A small survey boat has a formed plastic deck screwed to its hull from below. This part hangs under the deck and receives one of those screws.

Sizes are inboard from the rim's edge, and up from the boat's base line.
- Deck underside: flat, 168.5 up. From 25.9 inboard a deck wall rises, leaning 15° inboard; the corner between them is rounded by 5.5.
- Hull pocket: its floor is 2.5 thick and slopes 27°, rising outboard. An M4 screw passes it squarely, 16.8 inboard and 120.0 up on the outer face. Inside, the pocket starts 13.3 inboard and is about 16 wide there. The flat of its floor ends 22 inboard, where it rounds down into the hull's side.
- Hull side, beside the pocket: it reaches 166.5 up, where its inner face is 16.5 inboard.
- A rubber washer, 8 across and 2 thick, seals the screw when squeezed to 1.5.
- The part must stop the deck at its set height over the hull.
- Standing pull: 26 N, for years, with no hole through the deck.
- Damp, −10 to 30 °C. 360 a year.

The deck can't be pierced, so the part is bonded, and a steady 26 N must not peel it off. A pad under the flat deck alone would be loaded in peel. I let a 2.5 mm pad, 36 mm long, turn the corner and lap 34 mm up the wall, where the pull becomes mostly shear. Lap and foot make about 15 cm² of bond, so the mean stress is under 0.02 MPa. That mean says little about peel: at the pad's edge it is still about 1.5 MPa. So the pad is sanded and primed for a toughened methacrylate, whose creep over years in the damp is still to be tested. Two 5 mm holes let adhesive through to form heads behind the pad. A 6 mm knee ties lap and leg together.

The leg is 12 × 15 mm and stands on the pocket's sloping floor, so it sets the deck's height itself. Only its outer 8 mm reach the flat of that floor; less the recess, some 30 mm² bear. So the screw is tightened gently: 300 N makes 10 MPa there. A recess 1.45 mm deep in its foot limits the washer's squeeze. Above it is a 5 mm hole for a brass M4 insert.

The slopes and the inward lap suit printing in PA12 powder, with no tool to pay for.

The model, in build123d:

```python
"""After seam post. x points outboard from the rim's edge, so sizes inboard are negative; y runs along the rim, and z is up from the base line.
The boss is the hull's pocket."""

import math
from build123d import *

WALL = 2.5  # of the formed shells
ROOT_R = 3
GLUE = 0.2
SEAT = 0.05
DECK_Z = 171
AFT_INSET = 24
AFT_DRAFT = 15
FLANGE_Z = 164
BOSS_INSET = 9
BOSS_DRAFT = 2.5
BOSS_Z = 123
BOSS_SLOPE = 27
SEAM_SCREW_IN = 6.7  # from the boss's corner, along its floor
POST_W, POST_OUT, POST_IN = 12, 13.8, 29
POST_PAD_T, POST_PAD_OUT, POST_LAP, KEY_HOLE, KEY_PITCH = 2.5, 18, 34, 5, 20  # each post's pad lies under the deck and laps up a wall
AFTER_PAD_L = 36
KNEE_T = 6
KNEE_H = 10
THICK_SEAL_GAP = 1.5
POST_RECESS = 9.6
INSERT_L = {3: 6, 4: 8}
INSERT_ROOM = 2.5
DOWN = (Align.CENTER, Align.CENTER, Align.MAX)


def sin(a):
    return math.sin(math.radians(a))


def cos(a):
    return math.cos(math.radians(a))


def tan(a):
    return math.tan(math.radians(a))


def facet(point, heading, lean):
    """A wall through point that faces heading (0 is outboard, 90 is +y) and leans in by lean."""
    return Plane(point, (-sin(heading), cos(heading), 0), (cos(heading) * cos(lean), sin(heading) * cos(lean), sin(lean)))


def on(plane, x=0, y=0, z=0):
    return plane.location * Pos(x, y, z)


BOSS_FLOOR = facet((-BOSS_INSET - (FLANGE_Z - BOSS_Z) * tan(BOSS_DRAFT), 0, BOSS_Z), 0, BOSS_SLOPE - 90)
SEAM_SCREW = on(BOSS_FLOOR, y=-SEAM_SCREW_IN)
POST_TOP = DECK_Z - WALL - GLUE


def insert_hole(d):
    with BuildPart() as p:
        Cylinder((d + 1) / 2, INSERT_L[d] + INSERT_ROOM, align=DOWN)
    return p.part


def post_leg():
    """Its foot stands on the boss's floor, and so sets the deck's height and the squeeze of the rubber washer in its recess.
    Its head is bevelled back to the pad, so that no hard corner starts to peel the bond."""
    with BuildPart() as p:
        with Locations((-(POST_OUT + POST_IN) / 2, 0, POST_TOP)):
            Box(POST_IN - POST_OUT, POST_W, POST_TOP - BOSS_Z + 10, align=DOWN)
        fillet(p.edges().filter_by(Axis.Z), 2)
        split(bisect_by=BOSS_FLOOR.offset(-WALL - SEAT), keep=Keep.BOTTOM)
        split(bisect_by=facet((-POST_PAD_OUT, 0, POST_TOP - POST_PAD_T / 2), 0, 45), keep=Keep.BOTTOM)
        with BuildSketch(Plane(SEAM_SCREW).offset(-WALL - THICK_SEAL_GAP)):
            SlotCenterPoint((0, POST_RECESS / 2), (0, 0), POST_RECESS)
        extrude(amount=THICK_SEAL_GAP, mode=Mode.SUBTRACT)
        with Locations(SEAM_SCREW * Pos(0, 0, -WALL - THICK_SEAL_GAP)):
            add(insert_hole(4), mode=Mode.SUBTRACT)
    return p.part


def wall_foot(wall, along=0):
    """Where a wall of the deck meets the flat deck, a bond line inside both: x runs along the wall, and y inboard."""
    face = wall.offset(-WALL - GLUE)
    return Plane(face.origin + face.y_dir * ((POST_TOP - face.origin.Z) / face.y_dir.Z) + face.x_dir * along, face.x_dir, (0, 0, 1))


def lapped_pad(lean, reach, length, knees):
    """At a wall's foot: it reaches out under the flat deck, and laps up the wall, where the bond carries the pull in shear.
    The adhesive squeezes through the lap's holes and is spread to a head behind each, which keys it to the nylon."""
    t, r, tip = POST_PAD_T, ROOT_R + WALL + GLUE, POST_LAP * tan(lean)
    heel, back = (t * tan(45 - lean / 2), -t), tip + t / cos(lean)
    face = [(back, POST_LAP), (tip, POST_LAP), (0, 0), (-reach, 0)]
    with BuildPart() as p:
        with BuildSketch(Plane.YZ) as pad:
            Polygon(*face, (-reach, -t), heel, align=None)
            fillet(pad.vertices().sort_by_distance((0, 0))[0], r)
            fillet(pad.vertices().sort_by_distance(heel)[0], r + t)
        extrude(amount=length / 2, both=True)
        with Locations(Rot(90 - lean, 0, 0) * Pos(0, POST_LAP / 2 + KEY_HOLE / 2)), GridLocations(KEY_PITCH, 0, 2 * round(length / KEY_PITCH / 2 - 0.1), 1):
            Cylinder(KEY_HOLE / 2, 4 * t, mode=Mode.SUBTRACT)
        for x, out in knees:
            with BuildSketch(Plane.YZ.offset(x)) as knee:
                Polygon(*face[:-1], (-out, 0), (-out, -KNEE_H), (heel[0], -KNEE_H), (back, 0), align=None)
                fillet(knee.vertices().sort_by_distance((0, 0))[0], r)
            extrude(amount=KNEE_T / 2, both=True)
    return p.part


foot = wall_foot(facet((-AFT_INSET, 0, DECK_Z), 0, AFT_DRAFT))
reach = -foot.origin.X - POST_PAD_OUT
with BuildPart() as p:
    with Locations(foot):
        add(lapped_pad(AFT_DRAFT, reach, AFTER_PAD_L, [(0, reach)]))
    add(post_leg())

result = p.part
```
